- A robot arm's weight is balanced by compression springs round a pull rod. This part keeps the innermost spring from bowing against the rod.
- Datum: the face of the spring seat at the rod's end, measured along the rod.
- Rod: 40 mm, ground and chromed. The part travels with it.
- Spring: 15 mm wire, 104 mm inside, 719 mm long when free. It works between 571 and 352 mm, and its end stands 14 mm behind the datum.
- A fixed hub, 72 mm across, comes within 249 mm of the datum at full stroke.
- Coils slide along the part at every arm movement, without lubrication.
- 3,000 a year.

The free spring is 719 / 119 = 6.0 mean diameters long. Between flat ends a steel spring is only sure to stay straight up to about 5.2, so it needs a guide.

Acetal slides dry on steel and doesn't wear the wire. The shape is a plain ring, turned from bar.

The outside is 96 mm, which leaves the coils 4 mm a side: free in normal running, but caught early if they bow. The length of 180 mm covers about half of the spring at its shortest and still stops 69 mm short of the hub. Over the last 20 mm the outside tapers to 80 mm, so that moving coils ride up it and don't catch on an edge. The bore is 39.7 mm, a 0.3 mm press on the rod, with no other fixing.

A press of 0.1 mm would be too light. Per degree, acetal grows about 0.0001 more than steel, which is 0.004 mm on 40 mm, so a new sleeve would be loose at 20 + 0.1 / 0.004 = 45 °C, and a relaxed one sooner. The coils could then drag it along the rod as far as the hub. With half of its 0.3 mm press relaxed, the sleeve still holds up to 20 + 0.15 / 0.004 = 57 °C. The sleeve is warmed to 110 °C to go on.

CAD program (CadQuery, mm):

```python
"""Spring sleeve."""

import cadquery as cq

ROD_D = 40
d, length = 96, 180  # keeps the slender inner spring from buckling; the press still holds when warm and relaxed
inside = ROD_D - 0.3
chamfer = 0.5

# Its free end is a cone, which the coils ride up.
outer = [
    (d / 2 - chamfer, 0),
    (d / 2, chamfer),
    (d / 2, length - 20),
    (d / 2 - 8, length),
]
inner = [
    (inside / 2 + chamfer, 0),
    (inside / 2, chamfer),
    (inside / 2, length - chamfer),
    (inside / 2 + chamfer, length),
]

result = (
    cq.Workplane("XZ")
    .polyline(outer + inner[::-1])
    .close()
    .revolve(360, (0, 0, 0), (0, 1, 0))
)
```
